A pressure gauge on an autoclave's front must read the chamber's steam, but live steam would overheat it. The pipe between them has to keep a plug of water in front of the gauge.

Both ends push 10 mm deep into compression fittings for 6 mm tube. Datum is the pipe's end in the chamber's fitting. It leaves there level, at 45° between right and front. The gauge end lies 36 mm left, 142 mm forward and 33 mm up, and enters its fitting straight forward. On the way it passes a sheet wall 62 mm forward of the datum, through a 10.3 mm hole in line with the gauge's fitting.

Keep clear of the chamber's jacket, 208 mm in radius; its axis is 228 mm behind the datum on the port's line. A frame post begins 41 mm to the right. Below the port, 190 mm is free.

Pressure is at most 0.255 MPa, where the safety valve opens, and 0.38 MPa on test. The steam works at 134 °C, which is about 0.20 MPa. 400 a year.

Steam that condenses in a low loop stays there and shuts the way to the gauge, while pressure passes through the water. So the pipe first goes down and only then up.

It is one length of stainless steel 304 tube, 6 × 1 mm, bent cold. No joint lies between the fittings, so there is none to leak.

Measured between corners, it runs 40 mm out from the port, 102 mm down, 64.5 mm to the left, 135 mm up and 113.5 mm forward to the gauge. The first leg brings the drop clear of the jacket and still leaves 9 mm to the frame post. The last leg passes the middle of the wall's hole with 2 mm of air all round.

All four bends are 90° on an 18 mm radius, three times the tube's diameter, which keeps it from flattening. One radius means one bending die. At least 22 mm stays straight at each end, so the 10 mm in the fittings is round and the nuts have room.

The part in build123d (millimetres):

```python
"""Gauge pipe, drawn where it sits in the autoclave: x to the right, y to the rear, z up from the floor.
The datum, its end in the chamber's fitting, lies at (161.2, -136.2, 752)."""

from build123d import *

FRONT = -320
STEP_Y, BAY_Y = -240, -200
GAUGE_X = 125
GAUGE_Z = 785
VY = 25
BORE_R = 185
WALL = 3
PORTS = {"gauge": -45, "spare": -31, "exhaust": -135, "safety": 135, "probe": 75, "vacuum": 105, "pressure": -152}
PORT_SEAL = (13.7, 16.2, 20.6, 2)
PORT_Z = 752
BOSS_L = 24
SWING = 21
LEVER_T = 5
DROP_R = 281
LOCK_R = DROP_R + LEVER_T / 2
LOCK_Z = 863
DRAIN_X = -115
DRAIN_Z = 200
ELBOW_X = -75
ELBOW_Z = 330
X = Vector(1, 0, 0)
Y = Vector(0, 1, 0)
CUT = Mode.SUBTRACT


def on(way, *points):
    """Places on a face, with z pointing out of it along way."""
    return [Plane(p, x_dir=Y if abs(way.X) > 0.9 else X, z_dir=way).location for p in points]


def spot(place, *point):
    return (place * Pos(*point)).position


AXIS = Pos(0, VY, 0)
PORT = {name: AXIS * Rot(0, 0, a) * on(X, (BORE_R + WALL + BOSS_L, 0, PORT_Z))[0] for name, a in PORTS.items()}
FITTING = {name: place * Pos(0, 0, PORT_SEAL[3]) for name, place in PORT.items()}
LEVER = AXIS * Rot(0, 0, -SWING / 2)
GAUGE, DRAIN, ELBOW, SOLENOID = on(-Y, (GAUGE_X, FRONT, GAUGE_Z), (DRAIN_X, BAY_Y, DRAIN_Z), (ELBOW_X, BAY_Y, ELBOW_Z), (spot(LEVER, 0, -LOCK_R, 0).X, STEP_Y, LOCK_Z))
SIPHON = spot(FITTING["gauge"], 0, 0, 54)
GAUGE_PIPE = 6, 1, 18, [spot(FITTING["gauge"], 0, 0, 14), SIPHON, (SIPHON.X, SIPHON.Y, 650), (GAUGE_X, SIPHON.Y, 650), (GAUGE_X, SIPHON.Y, GAUGE_Z), spot(GAUGE, 0, 0, -42)]


def bent(d, wall, radius, corners):
    with BuildPart() as part:
        with BuildLine() as path:
            FilletPolyline(*corners, radius=radius)
        with BuildSketch(Plane(corners[0], z_dir=Vector(corners[1]) - Vector(corners[0]))):
            Circle(d / 2)
            if wall:
                Circle(d / 2 - wall, mode=CUT)
        sweep(path=path.wire())
    return part.part


result = bent(*GAUGE_PIPE)
```
